A thermoelectric module is squeezed between a finned sink and a 45 x 45 x 6.5 mm metal chuck that cycles from 4 to 95 °C; this part pulls the chuck down without carrying heat to the sink. The chuck's top is 9.5 mm above the sink, and its left and right top edges have rebates 2.5 mm wide and deep. From the chuck's centre, four M3 shoulder screws come up through the sink at (±27.6, ±15), each pulling about 100 N; their shoulders end 1 mm above the sink, with 7 mm of thread beyond. Leads and tubes leave the chuck's rear side, fixed supports stand at x ±40.5, and a sample carrier lands on the chuck's top, so nothing may rise above it. The volume is 200 a year.

A metal frame would short the chuck's heat to the sink through its screws, so this one is phenolic laminate, which insulates and stays stiff near 95 °C. At 200 a year it is milled from sheet.

It is a U, 72 × 56 × 8 mm, open at the rear for the leads. Its underside rests on the screws' shoulders, and its top stays 0.5 mm below the chuck's. Two lips, 2 mm thick, lie in the rebates and overlap the chuck by 2.2 mm. Each takes 200 N about 1.4 mm from its root: 280 N mm over a 45 × 2 mm section is some 9 MPa. The front bar bears more: the screws pull 6.2 mm further out than the chuck pushes, which rolls each arm outward, and only this bar holds them. 200 N × 6.2 mm is 1240 N mm, and over its section, 8.2 mm wide and 8 mm high, that is some 14 MPa.

The arms are 13 mm wide beside the chuck, with 0.3 mm of clearance. The pocket is cut from below, so the lips remain part of the block. Slow creep under heat is the risk, and needs a test.

The part in CadQuery (millimetres):

```python
"""Insulating frame. Open at the back (+y) for the leads and tubes; its two lips lie in the chuck's rebates.
The origin is under the chuck's centre, on the frame's underside, 1 above the sink."""

import cadquery as cq

SEAT_Z = 114  # height above the bench of the pads on the fixed supports, which take the clamp's force
CHUCK_PROUD = 0.5  # the stack floats on springs: the chuck stands so far over the pads, and the carrier presses it level against 70 N
CHUCK_Z = SEAT_Z + CHUCK_PROUD
CHUCK_W = 45
CHUCK_REBATE = 2.5
HOLDER, HOLDER_ARM_GAP = (72, 56, 8), 0.3  # the insulating frame
STACK_SCREWS = [(x, y) for x in (-27.6, 27.6) for y in (-15, 15)]
HOLDER_Z = CHUCK_Z - 0.5 - HOLDER[2]


def slab(size, radius, middle=(0, 0)):
    """A plate with round corners, standing on z = 0."""
    return (
        cq.Workplane("XY")
        .center(*middle)
        .box(*size, centered=(True, True, False))
        .edges("|Z")
        .fillet(radius)
    )


def holder_opening(lip, height):
    size = (CHUCK_W + 2 * HOLDER_ARM_GAP - 2 * lip, CHUCK_W + 15, height)
    return slab(size, 2.2, (0, 5 - HOLDER_ARM_GAP))


holder = slab(HOLDER, 3, (0, (CHUCK_W - HOLDER[1]) / 2))
for lip, height in ((0, CHUCK_Z - CHUCK_REBATE - HOLDER_Z), (CHUCK_REBATE, HOLDER[2])):
    holder = holder.cut(holder_opening(lip, height))
holder = holder.faces(">Z").workplane(origin=(0, 0, 0)).pushPoints(STACK_SCREWS).hole(3)

result = holder
```
